Guides a quadcopter's battery pack and stops it in a crash. Datum: aircraft centre, y toward the tail, z from the floor's top face, mm.
- Pack: 33 x 74 x 23.5, slid in from the rear, its front at y = 6 behind a 2 thick foam pad. A strap, 16 wide, passes under it at y = 40.5 and lifts it to z = 29.
- Crash: 120 N forward.
- Roof at z = 29.5; electronics end at y = -1.
- Arm roots come in to x = ±18 for y = 40 to 62.
- Floor: 1.6 thick, 4 mm holes at (±20.4, 25) and (±20.4, 67.5), backed by 2.4 mm holes in a 1.5 thick plate, for 2.2 x 9.5 tapping screws; rear speed controllers' solder joints up to z = 1.8 at x = ±13 to ±17, y = 41 to 49; tail light up to z = 2.9 at y = 88; power socket outside x = -19.5 from y = 74.
- Hold two 2.8 mm aerial tubes on the floor at (±21.5, 6.5), 45° outward and forward.
- Stow a plug, 4.8 x 10.8.
- 30,000 a year.

ABS, injection moulded, puts all these jobs into one piece with 0.5° of draft, save on a few short faces, the longest being the holster's 3 mm grip.

The tray's floor is 1.2 mm thick with its underside at z = 3, just above the tail light. That leaves the pack 1.3 mm of height to slide in; the bay is 35 mm wide, 1 mm more than the pack each side. Between the arm roots the tray narrows to 34 mm and has no side walls. A shallow gutter lets the open strap lie level with the floor.

A 2 mm bulkhead stops the pack, with side walls falling away behind it as gussets and two feet below. I estimate 28 MPa there under 120 N, against 40 for ABS; a drop test must confirm it. Four bosses have 3.8 mm spigots in the floor's holes, 30 N on each, and pilot holes for screws from below.

At the front, wings with tunnels grip the aerials 0.08 mm tight. A holster beside the rear end takes the plug.

CAD program (CadQuery, mm):

```python
"""Battery tray. The floor's top face, z = 0 in the brief, is at z = FLOOR_Z = 13.5 here; x and y are the same."""

import math
import cadquery as cq

FLOOR_Z = 13.5
ROOF_Z = 43
LEAD_IN = 0.3
STRAP_Y = 40.5
STRAP_W = 16
WHIP_AT = (21.5, 6.5)
WHIP_TURN = 45
WHIP_D = 2.8
BATTERY_Y, BATTERY_SIZE = 43, (33, 74, 23.5)
PAD_T = 0.5
STOP_PAD_T = 2
BATTERY_Z = ROOF_Z - PAD_T - BATTERY_SIZE[2]
BATTERY_FRONT = BATTERY_Y - BATTERY_SIZE[1] / 2
XH_SIZE = (4.8, 10.8, 7.5)
TRAY_DRAFT, TRAY_T, TRAY_WALL, BULKHEAD_T, BAY_SIDE_PLAY, BAY_PLAY = 0.5, 1.2, 1.5, 2, 1, 1.3
TRAY_Z = BATTERY_Z - BAY_PLAY  # the strap lifts the pack from here against a pad, PAD_T thick, under the roof
TRAY_UNDER = TRAY_Z - TRAY_T
BAY_HALF, BAY_FRONT, BAY_REAR = BATTERY_SIZE[0] / 2 + BAY_SIDE_PLAY, BATTERY_FRONT - STOP_PAD_T, 90
WAIST_HALF, WAIST_ENDS = 17, (30, 63.5)  # between the rear arms' roots
CURB_H, BULKHEAD_GAP, RAMP = 5.5, 0.3, (4, 0.5)
GUTTER_W, GUTTER_T = STRAP_W + 2, 1  # the open strap lies in it, flush with the floor
TRAY_SCREWS = [(x, y) for x in (-20.4, 20.4) for y in (25, 67.5)]
BOSS_D = 5.4
BOSS_H = 8
BOSS_PILOT = 1.7
SPIGOT_D = 3.8
SPIGOT_L = 1.3
TRAY_FEET, TRAY_FOOT = [(x, y) for x in (-14.5, 14.5) for y in (BAY_FRONT - BULKHEAD_T / 2, 86)], (8, TRAY_T)  # under the bulkhead and at the mouth
WING_HALF, TUNNEL_L, TUNNEL_GAP, TRAY_GRIP = 26.5, 8, 0.5, 0.08  # tunnels and holster are tight by TRAY_GRIP; the tunnels' legs end above the aircraft's floor
HOLSTER_AT = (BAY_HALF + TRAY_WALL + XH_SIZE[0] / 2, 79)  # stows the balance plug


def tan(degrees):
    return math.tan(math.radians(degrees))


def both_sides(half):
    return half + [(-x, y, r) for x, y, r in reversed(half)]


def around(corners):
    return zip(corners[-1:] + corners, corners, corners[1:] + corners[:1])


def turns(corners, z):
    """Start, middle and end of the arc at each corner."""
    arcs = []
    for before, (x, y, radius), after in around(corners):
        tip = cq.Vector(x, y, z)
        a = (cq.Vector(*before[:2], z) - tip).normalized()
        b = (cq.Vector(*after[:2], z) - tip).normalized()
        half = a.getAngle(b) / 2
        reach = radius / math.tan(half)
        arcs.append((tip + a * reach, tip + (a + b).normalized() * (radius / math.sin(half) - radius), tip + b * reach))
    return arcs


def rounded(corners, z):
    """The wire round a list of corners (x, y, radius), at height z."""
    arcs = turns(corners, z)
    edges = []
    for before, turn, corner in zip(arcs[-1:] + arcs, arcs, corners):
        edges.append(cq.Edge.makeLine(before[2], turn[0]))
        if corner[2]:
            edges.append(cq.Edge.makeThreePointArc(*turn))
    return cq.Wire.assembleEdges(edges)


def grown(corners, by):
    """The same outline, anticlockwise, moved outward all round."""
    moved = []
    for before, (x, y, radius), after in around(corners):
        a = cq.Vector(x - before[0], y - before[1]).normalized()
        b = cq.Vector(after[0] - x, after[1] - y).normalized()
        out = by / (1 + a.dot(b))
        moved.append((x + (a.y + b.y) * out, y - (a.x + b.x) * out, radius and radius + by))
    return moved


def oblong(width, length, radius):
    return both_sides([(width / 2, -length / 2, radius), (width / 2, length / 2, radius)])


def drafted(corners, z0, z1, lean):
    """A prism on a plan at z0 that grows by lean degrees on its way to z1."""
    far = grown(corners, abs(z1 - z0) * tan(lean))
    return cq.Workplane(obj=cq.Solid.makeLoft([rounded(corners, z0), rounded(far, z1)], True))


def tray_ramp():
    """What the lead-in takes off the floor's rear edge."""
    length, drop = RAMP
    corners = [(BAY_REAR - length, TRAY_Z), (BAY_REAR + length, TRAY_Z - 2 * drop), (BAY_REAR + length, TRAY_Z)]
    return cq.Workplane("YZ").polyline(corners).close().extrude(BAY_HALF, both=True)


side, front, curb = BAY_HALF + TRAY_WALL, BAY_FRONT - BULKHEAD_T, TRAY_Z + CURB_H
tunnel = (WHIP_D - TRAY_GRIP) / 2

# floor, bulkhead and side walls; the walls fall from the bulkhead as gussets, and stop at the waist
tray = drafted(both_sides([(side, front, 1.5), (side, BAY_REAR, 0.5)]), TRAY_UNDER, ROOF_Z - BULKHEAD_GAP, -TRAY_DRAFT)
bay = [(BAY_HALF, BAY_FRONT, 0.5), (BAY_HALF, BAY_REAR - RAMP[0], 0), (BAY_HALF + 2 * RAMP[1], BAY_REAR + RAMP[0], 0)]
tray = tray.cut(drafted(both_sides(bay), TRAY_Z, ROOF_Z, TRAY_DRAFT))
above_walls = (
    cq.Workplane("YZ")
    .polyline([(BAY_FRONT + 3, ROOF_Z), (WAIST_ENDS[0] - 2, curb), (BAY_REAR + 1, curb), (BAY_REAR + 1, ROOF_Z)])
    .close()
    .extrude(side, both=True)
)
tray = tray.cut(above_walls)
waist = drafted(
    [(WAIST_HALF, WAIST_ENDS[0], 0), (side + 1, WAIST_ENDS[0], 0), (side + 1, WAIST_ENDS[1], 0), (WAIST_HALF, WAIST_ENDS[1], 0)],
    TRAY_UNDER, ROOF_Z, TRAY_DRAFT,
)
tray = tray.cut(waist).cut(waist.mirror("YZ"))
tray = tray.cut(tray_ramp())

# the strap's gutter, which also covers the rear speed controllers' joints
tray = tray.union(
    cq.Workplane("XY", origin=(0, STRAP_Y, TRAY_UNDER - GUTTER_T))
    .box(2 * WAIST_HALF, GUTTER_W + 2 * TRAY_T, GUTTER_T, centered=(True, True, False))
)
tray = tray.cut(
    cq.Workplane("XY", origin=(0, STRAP_Y, TRAY_UNDER))
    .box(2 * side, GUTTER_W, CURB_H, centered=(True, True, False))
)

# screw bosses with spigots, and four feet
boss = (
    cq.Workplane("XZ")
    .polyline([
        (BOSS_PILOT / 2 + 0.1, -SPIGOT_L), (SPIGOT_D / 2 - LEAD_IN, -SPIGOT_L), (SPIGOT_D / 2, LEAD_IN - SPIGOT_L),
        (SPIGOT_D / 2, 0), (BOSS_D / 2 - 0.1, 0), (BOSS_D / 2, TRAY_UNDER - FLOOR_Z), (BOSS_D / 2 - 0.1, BOSS_H),
        (BOSS_PILOT / 2, BOSS_H),
    ])
    .close()
    .revolve(360, (0, 0, 0), (0, 1, 0))
)
for x, y in TRAY_SCREWS:
    tray = tray.union(boss.translate((x, y, FLOOR_Z)))
foot = drafted(oblong(*TRAY_FOOT, 0), TRAY_UNDER, FLOOR_Z, -TRAY_DRAFT)
for x, y in TRAY_FEET:
    tray = tray.union(foot.translate((x, y, 0)))

# under a wing of the tray's floor, a tunnel clamps each aerial against the aircraft's floor
wing = [(WING_HALF, front, 1.5), (WING_HALF, WHIP_AT[1], 1.5), (BAY_HALF, WHIP_AT[1] + WING_HALF - BAY_HALF, 0)]
tray = tray.union(drafted(both_sides(wing), TRAY_UNDER, TRAY_Z, -TRAY_DRAFT))
clamp = drafted(oblong(TUNNEL_L, WHIP_D + 2 * TRAY_T, 0.5), TRAY_UNDER, FLOOR_Z + TUNNEL_GAP, -TRAY_DRAFT)
bore = (
    cq.Workplane("YZ", origin=(0, 0, FLOOR_Z + WHIP_D / 2))
    .moveTo(-tunnel, 0)
    .threePointArc((0, tunnel), (tunnel, 0))
    .lineTo(tunnel + 0.1, -tunnel)
    .lineTo(-tunnel - 0.1, -tunnel)
    .close()
    .extrude(TUNNEL_L, both=True)
)
for s in (1, -1):
    turn, place = s * WHIP_TURN - 90, (s * WHIP_AT[0], WHIP_AT[1], 0)
    tray = tray.union(clamp.rotate((0, 0, 0), (0, 0, 1), turn).translate(place))
    tray = tray.cut(bore.rotate((0, 0, 0), (0, 0, 1), turn).translate(place))

# the balance plug's holster
holster = drafted(oblong(XH_SIZE[0] + 2 * TRAY_T, XH_SIZE[1] + 2 * TRAY_T, 1.2), TRAY_UNDER, curb - 1, -TRAY_DRAFT)
tray = tray.union(holster.translate((*HOLSTER_AT, 0)))
seat = oblong(XH_SIZE[0] - TRAY_GRIP, XH_SIZE[1] + 0.2, 0.3)
tray = tray.cut(drafted(seat, TRAY_Z, TRAY_Z + 3, 0).translate((*HOLSTER_AT, 0)))
tray = tray.cut(drafted(seat, TRAY_Z + 3, curb + 1, 3).translate((*HOLSTER_AT, 0)))

result = tray
```
